Needed: 240 pins a year, eight for each crane. They hold the crane's legs to its hub and are pulled whenever it is moved.

- The pin crosses two hub cheeks, each 12 mm thick, with inner faces 121.5 mm apart. Between them sits the leg, 120 mm over its outer faces, with 10 mm plates outermost.
- All holes are 30 mm, in two separate weldments that are coated. At half of the pins a bored sleeve runs through the leg from plate to plate.
- Load in the crane's overload test: 128 kN across the pin, half through each side.
- The width over the cheeks, nominally 145.5 mm, can grow by up to 2 mm with weld scatter and paint.
- It must go in from one side by hand, and may not work out.
- Wet and dusty surroundings.

Each side carries 64 kN. On a 29.7 mm pin that is 92 MPa in shear. From mid-plate to mid-cheek the lever is about 11.8 mm, which bends the pin to about 290 MPa. Structural steel would have barely 1.2 in hand, so the pin is 42CrMo4, turned from 40 mm bar that is bought quenched and tempered (+QT). That yields at 750 MPa, over 2.5 times the bending stress. The same steel is also sold soft-annealed, which is little better than structural steel, so the order must name the condition.

The diameter is 0.3 mm under the holes: enough to push it by hand through the holes of two separate weldments. A 38 × 6 mm head stops it on one side. On the other a DIN 471 circlip sits in a 28.6 mm groove. The groove starts 2.5 mm beyond the nominal width over the cheeks, so the clip still goes on when weldment and paint come out thick.

Nearly 7 mm of full diameter remains outside the groove to back the clip, and a 1 mm chamfer helps the end find the holes.

CAD program (FreeCAD, mm):

```python
"""Leg pin."""

import FreeCAD as App
import Part
from FreeCAD import Vector

CIRCLIP = {12: (11.5, 1, 1.1), 25: (23.9, 1.2, 1.3), 30: (28.6, 1.5, 1.6)}  # DIN 471: groove, thickness, groove width
PIN_PLAY = 0.3  # a pin under holes that are drilled in line after welding
CLIP_ROOM = 2.5
CHEEK_T = 12
CHEEK_GAP = 121.5
CHEEK_Y = CHEEK_GAP / 2
LEG_PIN_D = 30
LEG_PIN_HEAD, LEG_PIN_GRIP, LEG_PIN_TAIL = (38, 6), 2 * (CHEEK_Y + CHEEK_T), 12


def half_section(corners):
    """The section of a turned piece, through corners (r, z) or (r, z, chamfer)."""
    vertices = [Vector(c[0], 0, c[1]) for c in corners]
    points = []
    for i, c in enumerate(corners):
        vertex = vertices[i]
        if len(c) == 3:
            for neighbour in (vertices[i - 1], vertices[(i + 1) % len(vertices)]):
                points.append(vertex + (neighbour - vertex).normalize() * c[2])
        else:
            points.append(vertex)
    return Part.Face(Part.makePolygon(points + [points[0]]))


def headed_pin_section(size, play, head, grip, tail, room=CLIP_ROOM):
    """A pin with its head under z = 0 and a DIN 471 groove past its grip."""
    r, (groove, _, wide), at = (size - play) / 2, CIRCLIP[size], grip + room
    return half_section([(0, -head[1]), (head[0] / 2, -head[1], 1), (head[0] / 2, 0), (r, 0), (r, at), (groove / 2, at), (groove / 2, at + wide), (r, at + wide), (r, grip + tail, 1), (0, grip + tail)])


section = headed_pin_section(LEG_PIN_D, PIN_PLAY, LEG_PIN_HEAD, LEG_PIN_GRIP, LEG_PIN_TAIL)
pin = section.revolve(Vector(0, 0, 0), Vector(0, 0, 1), 360)

result = pin
Part.show(result)
```
